- Insulates the last cell of a clamped battery row from the metal end plate that presses on it. Both ends of the row need one.
- Datum: the centre of the cell's end face, 174 mm wide and 165 mm high. Insulating film on the cell's sides, from 0.5 mm behind the end face, makes it 175 mm wide.
- The end plate is 180 mm wide. Its top lies 14 mm below the cell's top.
- Steel straps run past the cell's sides, 90 mm from the centre.
- Under the cell 1.5 mm is free, down to an insulating sheet. A heat pad fills this space from 13 mm behind the end face.
- The cell's top must stay open for its terminals.
- Voltage to earth: up to 500 V. Surface path from bare cell to end plate: at least 8 mm.
- Swelling cells press with up to 17 kN.
- 500,000 a year; flame-retardant, as a cell may fail.

A flat sheet can't give the surface path. The straps would stop it 90 - 87 = 3 mm beyond the cell's side, and 8 mm is needed. So the liner is a shallow cap whose rim reaches 12 mm back round the sides and bottom. Under the cell, the path runs over the rim's 1 mm edge and back along 12 mm, 13 mm in all. At the sides it ends sooner, at the strap 1 mm off the rim, but there the film covers the cell. So the path starts at the film's front edge and runs inside the rim, over its edge and across to the strap: 11.5 + 1 + 1 = 13.5 mm. Without the film it would be only the 3 mm from cell to strap.

Thermoforming makes this from 1 mm polycarbonate sheet with closed corners, where a folded sheet would leave slits. The rim has 1° of draft to leave the male tool.

- **Fit:** 175.5 mm inside, 0.25 mm clear of the filmed cell at each side.
- **Outside:** 178 mm at the rim, 1 mm clear of each strap. The bottom wall fits the 1.5 mm under the cell.
- **Top:** trimmed open, 0.5 mm below the cell's top. The end plate ends 13.5 mm lower, so no rim is needed there.
- **Pressure:** 17,000 N / (174 x 165 mm²) = 0.6 MPa, little for polycarbonate.

The model, in CadQuery:

```python
"""End liner. A cap with closed corners, round the bottom and both sides of an end cell; z = 0 is the cell's face."""

from math import radians, tan
import cadquery as cq

DRAFT = 1
CELL_W = 174
CELL_H = 165
FILM = 0.5
LINER_T = 1
LINER_RIM = 12
LINER_PLAY = 0.25
LINER_R = 0.5


def oblong(w, h, r, grow=0):
    return cq.Sketch().rect(w + 2 * grow, h + 2 * grow).vertices().fillet(r + grow)


def liner_form(skin, deep=LINER_RIM):
    """The end of the cell row with a skin on it, as a solid that runs on past the cell's top."""
    grow = skin + (deep + skin) * tan(radians(DRAFT))
    profile = oblong(
        CELL_W + 2 * (FILM + LINER_PLAY),
        CELL_H + 2 * LINER_PLAY + LINER_RIM,
        LINER_R + LINER_PLAY,
        grow,
    )
    return (
        cq.Workplane("XY", origin=(0, LINER_RIM / 2, -deep))
        .placeSketch(profile)
        .extrude(deep + skin, taper=DRAFT)
        .faces(">Z")
        .edges()
        .fillet(LINER_R + skin)
    )


open_top = cq.Workplane("XY", origin=(0, CELL_H - 2 * LINER_PLAY, -LINER_RIM)).box(
    2 * CELL_W, CELL_H, LINER_RIM + LINER_T, centered=(True, True, False)
)

liner = liner_form(LINER_T).cut(liner_form(0)).cut(open_top)

result = liner
```
